This is the central plate of a small racing quadcopter, and everything else fastens to it; we need 2,000 a year. Measured from its centre, with x fore and aft and the nose at -x, each of four arms lies on its upper face and is held by M3 screws at (±23.7, ±23.7) and (±29.0, ±14.8) and located by a 3 mm pin at (±30, ±4.5), while a power board with M3 holes 30.5 mm square sits in the middle on a 0.5 mm insulating sheet, its screws coming from above. A body hangs beside the plate on four rubber grommets centred at (±48, ±15.5), 8 mm long along y, with 4 mm bores and 12 mm flanges that need a stop on the inside; each motor lifts 10 N, the body puts up to 8 N on a grommet, and a camera lead has to be tied down near the nose.

The plate joins arms, board and body, so it is one flat piece of 4 mm carbon fibre and epoxy laminate, its fibres along x and y, routed, 106 mm long and about 60 wide. Carbon conducts, so the power board must never be fitted without its insulating sheet. Its outline spreads under the arm roots and draws in to 36 mm between them.

The grommets slide onto four tabs, 4 mm wide and as thick as the sheet. At 8 N, 4 mm out, a tab sees 8 x 4 / (4³ / 6) = 3 MPa. Shoulders at y = 11.5 stop the inner flanges, and relief circles of 0.8 mm radius let the router finish the corners square enough for them to seat.

The pin seats are reamed to 2.95 mm, so a 3 mm dowel presses in and stays when an arm is changed. The arm screws get close 3.1 mm holes to limit play. The board's screws need a thread, so its four holes are 4.2 mm, for press nuts from below. Two 1.6 mm holes near the nose take the tie for the camera lead.

The model, in build123d:

```python
"""Base plate."""

from math import cos, radians, sin
from build123d import *

THICK = 4
MEDIUM = 2
M3_CLOSE = 3.1
TAB_RELIEF_R = 0.8
ARM_ANGLE = 45
ARM_SCREWS = [(33.5, 0), (31, -10)]


def on_arm(u, w, *radius):
    """A place on the rear right arm, as x and y."""
    a = radians(ARM_ANGLE)
    return (u * cos(a) - w * sin(a), u * sin(a) + w * cos(a), *radius)


DOWEL_AT = (30, 4.5)
DOWEL_SEAT = 2.95
BAY = 29  # clear width between the body's two side plates, which hang on the grommets
MOUNT_X = 48
GROMMET_FLANGE = 3
GROMMET_L = 2 * GROMMET_FLANGE + MEDIUM
MOUNT_TAB = 4
SHOULDER_Y = BAY / 2 - GROMMET_FLANGE
BASE_END_X, BASE_WAIST_Y = 53, 18
BASE_QUARTER = [(BASE_END_X, SHOULDER_Y, 1), (MOUNT_X + MOUNT_TAB / 2, SHOULDER_Y, 0),
                (MOUNT_X + MOUNT_TAB / 2, SHOULDER_Y + GROMMET_L, 0.8), (MOUNT_X - MOUNT_TAB / 2, SHOULDER_Y + GROMMET_L, 0.8),
                (MOUNT_X - MOUNT_TAB / 2, SHOULDER_Y, 0), (41.5, SHOULDER_Y, 2), on_arm(38.6, -9, 20), on_arm(37.8, 5.5, 1.5),
                (10.5, BASE_WAIST_Y, 4)]
TIE_HOLE, TIE_HOLE_X, TIE_HOLE_Y = 1.6, -42.5, 9.5  # under the camera, for tying its lead down
NUT_HOLE = 4.2  # the press nut's knurl, 4.6 across, cuts into this hole
STACK = 30.5


def rounded(corners):
    """A face through corners (x, y, radius)."""
    with BuildSketch() as face:
        with BuildLine():
            Polyline(*[c[:2] for c in corners], close=True)
        make_face()
        for x, y, radius in corners:
            if radius:
                fillet(face.vertices().sort_by_distance((x, y, 0))[0], radius)
    return face.sketch


def both_sides(half):
    """The corners of one side, and their mirror image across the x axis."""
    return half + [(x, -y, r) for x, y, r in reversed(half)]


def four_sides(quarter):
    return both_sides(quarter + [(-x, y, r) for x, y, r in reversed(quarter)])


def arm_screw_places(ends=(1, -1)):
    return [(end * x, side * y) for end in ends for side in (1, -1) for x, y in (on_arm(*s) for s in ARM_SCREWS)]


with BuildPart() as base:
    with BuildSketch():
        add(rounded(four_sides(BASE_QUARTER)))
        for x in (-MOUNT_X, MOUNT_X):
            with Locations((x, 0)), GridLocations(MOUNT_TAB + 2 * TAB_RELIEF_R, 2 * SHOULDER_Y, 2, 2):
                Circle(TAB_RELIEF_R, mode=Mode.SUBTRACT)
        with GridLocations(STACK, STACK, 2, 2):
            Circle(NUT_HOLE / 2, mode=Mode.SUBTRACT)
        with Locations(*arm_screw_places()):
            Circle(M3_CLOSE / 2, mode=Mode.SUBTRACT)
        with GridLocations(2 * DOWEL_AT[0], 2 * DOWEL_AT[1], 2, 2):
            Circle(DOWEL_SEAT / 2, mode=Mode.SUBTRACT)
        with Locations((TIE_HOLE_X, TIE_HOLE_Y), (TIE_HOLE_X, -TIE_HOLE_Y)):
            Circle(TIE_HOLE / 2, mode=Mode.SUBTRACT)
    extrude(amount=THICK)

result = base.part
```
